Please design the outer arm of a spraying aircraft, which carries one motor pod. Measure everything from the inboard end, which butts on a stop.

A split clamp of 40.05 mm bore grips the first 60 mm. An M3 locating screw enters it from above at 46 mm. The rotor's axis stands at 300 mm. There the pod grips the arm in 40 mm saddles, the last of which ends at 330 mm; the pod's nose is at 366 mm. A 4 mm peg points down from the pod on the rotor's axis, and must keep the rotor upright.

Two power wires and a signal lead run inside. They come out on top at 144 mm, under a rubber boot that covers 130 to 194 mm. Their plug measures 15.6 x 8.2 mm and has to pass too.

The rotor lifts with up to 130 N. Spray and daily rinsing are normal, and crashes will use up spares. 3,000 a year, plus those.

Both neighbours grip a 40 mm round, so a plain tube does the job and is cheap to replace after a crash. It is phenolic laminate tube with a 2 mm wall, ground outside to 40 h9 for the clamp, sawn to 345 mm and drilled. It doesn't corrode, and the length leaves 15 mm beyond the last saddle.

All three holes are in the top wall:

- 3.1 mm at 46 mm, for the locating screw.
- 18 mm at 144 mm. The plug is 17.6 mm across its corners, so it just passes.
- 4.1 mm at 300 mm, for the pod's peg. It fixes the pod both along and around the tube.

The lead hole is the weak place. The moment there is 130 N x 156 mm = 20 N m, which gives about 15 MPa at the hole's edge before any stress concentration. At the clamp's mouth it is 31 N m / 2,160 mm³ = 14 MPa.

CAD program (CadQuery, mm):

```python
"""Arm tube."""

import cadquery as cq

ROTOR_R = 860
M3_PIN = 3.1
TUBE_D, TUBE_WALL, TUBE_END = 40, 2, 905  # the tube comes ground outside, 40 h9
FOLD_R = 524
OUTER_L = 96
OUTER_SEAT = 60
OUTER_TOP_SCREW = 82
LEAD_HOLE_R, LEAD_HOLE_D = 704, 18  # under the boot
POD_PEG_D = 4


def holes(part, d, spots, z0, z1):
    """Upright holes in the part in hand."""
    return part.cut(cq.Workplane("XY", origin=(0, 0, z0)).pushPoints(spots).circle(d / 2).extrude(z1 - z0))


STUB_END = OUTER_L - OUTER_SEAT
TUBE_START = FOLD_R + STUB_END
TUBE_HOLES = [(FOLD_R + OUTER_TOP_SCREW, M3_PIN), (LEAD_HOLE_R, LEAD_HOLE_D), (ROTOR_R, POD_PEG_D + 0.1)]

p = (
    cq.Workplane("YZ")
    .circle(TUBE_D / 2)
    .circle(TUBE_D / 2 - TUBE_WALL)
    .extrude(TUBE_END - TUBE_START)
)
for r, d in TUBE_HOLES:
    p = holes(p, d, [(r - TUBE_START, 0)], 0, TUBE_D)

result = p
```
